- Top frame of a heated and cooled bath: it holds the tank, carries the control head and covers the cabinet's upper edge.
- Datum: centre of its underside; x right, y rear, in mm.
- Tank, hung below: 152.2 × 308.2 inside, corners 34; its flange is 172 × 328. Drips must fall into the tank.
- Four pillars, tapped M4 × 10 deep, carry the rim at (±75, ±164).
- Cabinet: 197.4 × 347.4 outside, top edge 0.3 below the datum. It slides on from below and carries nothing.
- Head's bridge: lies flat on the rear half, with side lips 202 apart. M4 screws from above at x = ±91, y = 88 and 128.
- A cable passes through a 13 mm hole in the bridge at (-85, 159).
- A loose lid rests on the front half; a 100 mm beaker passes through.
- Load: at most 75 N per pillar.
- Liquid from -15 to +100 °C, water or glycol.
- 1,500 a year.

Tank, head and lid all meet at this frame, so it needs a flat top and a skirt that sheds water. I make it from 1.21 mm 304, which welds to the tank and resists hot glycol. It is laser-cut, folded on four sides, welded at the corners and brushed.

- **Mouth:** 146 × 302 mm with 31 mm corners. Its edge stands 3.1 mm inside the tank's wall all the way round, so drips fall into the liquid and not onto the joint.
- **Skirt:** 200.8 × 350.8 mm outside and 20 mm high. It overlaps the cabinet, lowered as asked below, by 17.5 mm with about 0.5 mm of play per side, so splashes run down outside. The bridge's lips still pass over it with 0.6 mm on each side.
- **Pillars:** M4 studs welded underneath need no holes in the top.
- **Head screws:** clinch nuts sit under the sheet, as nobody can hold a loose nut there once the cabinet is on. They clear the tank's flange by 1 mm.
- **Closed corners:** the folds alone leave a 2.4 mm square hole in the top at each corner and a slit below it, which let splashes in behind the skirt. So the four corners are TIG-welded shut down to the skirt's lower edge, and ground to the bends' outer radius of 2.4 mm before brushing. The blank is cut so that the folded edges meet below the bends; the hole above is filled with welding wire.
- **Cabinet's edge:** at 0.3 mm below the datum it reaches up into the skirt's bend, whose inner radius is 1.21 mm, and has less than 0.1 mm of side play there. Paint or a fold slightly out of place makes it jam. I ask the cabinet's designer to end it 1 mm lower, 1.3 mm below the datum; it then stays just below the bend and has the full 0.5 mm of play.

The model, in OpenSCAD, shows the corners welded and ground; it doesn't show the cabinet.

```openscad
// Rim. Its top face lies at z = 0, so the brief's datum, the underside, is at z = -1.21.

$fn = 96;

SHEET = 1.21;
CLINCH_4 = 5.4;  // hole
WIDTH = 200;
DEPTH = 350;
SKIRT = 20;
RIM_PLAY = 0.8;
MOUTH_W = 146;
MOUTH_D = 302;
MOUTH_R = 31;
RIM_SCREWS = [for (x = [-91, 91], y = [88, 128]) [x, y]];
LINK = [-85, 159];
LINK_D = 13;
eps = 0.01;

// A bend and its leg, folded down from z = 0; the outside corner line is the y axis,
// the sheet lies towards +x.
module flange(length, height, t) {
    size = 2 * t;
    step = 360 / $fn;
    rotate([90, 0, 0])
        linear_extrude(length, center = true)
            polygon(concat(
                [for (a = [90 : step : 180]) [size + size * cos(a), -size + size * sin(a)]],
                [[0, -height], [t, -height]],
                [for (a = [180 : -step : 90]) [size + t * cos(a), -size + t * sin(a)]],
                [[size + eps, -t], [size + eps, 0]]
            ));
}

// The corner between two folds, welded shut and ground to the bends' radius;
// it curves round the z axis, from +x to +y.
module corner(height, t) {
    size = 2 * t;
    step = 360 / $fn;
    rotate_extrude(angle = 90)
        polygon(concat(
            [for (a = [0 : step : 90]) [size * cos(a), -size + size * sin(a)]],
            [for (a = [90 : -step : 0]) [t * cos(a), -size + t * sin(a)]],
            [[t, -height], [size, -height]]
        ));
}

// A sheet under z = 0 with its four edges folded down and its corners closed.
module tray(w, d, h, t) {
    translate([-w / 2 + 2 * t, -d / 2 + 2 * t, -t])
        cube([w - 4 * t, d - 4 * t, t]);
    for (a = [0, 180]) {
        rotate(a)
            translate([-w / 2, 0, 0])
                flange(d - 4 * t, h, t);
        rotate(a + 90)
            translate([-d / 2, 0, 0])
                flange(w - 4 * t, h, t);
    }
    for (x = [0, 1], y = [0, 1])
        mirror([x, 0, 0])
            mirror([0, y, 0])
                translate([w / 2 - 2 * t - eps, d / 2 - 2 * t - eps, 0])
                    corner(h, t);
}

// Round holes through the wall that lies in the XY plane.
module pierce(places, d, depth = 6) {
    for (p = places)
        translate(p)
            cylinder(h = 2 * depth, d = d, center = true);
}

difference() {
    tray(WIDTH + RIM_PLAY, DEPTH + RIM_PLAY, SKIRT, SHEET);
    translate([0, 0, -SHEET - eps])
        linear_extrude(SHEET + 2 * eps)
            offset(r = MOUTH_R, $fn = 192)
                square([MOUTH_W - 2 * MOUTH_R, MOUTH_D - 2 * MOUTH_R], center = true);
    pierce(RIM_SCREWS, CLINCH_4);
    pierce([LINK], LINK_D);
}
```
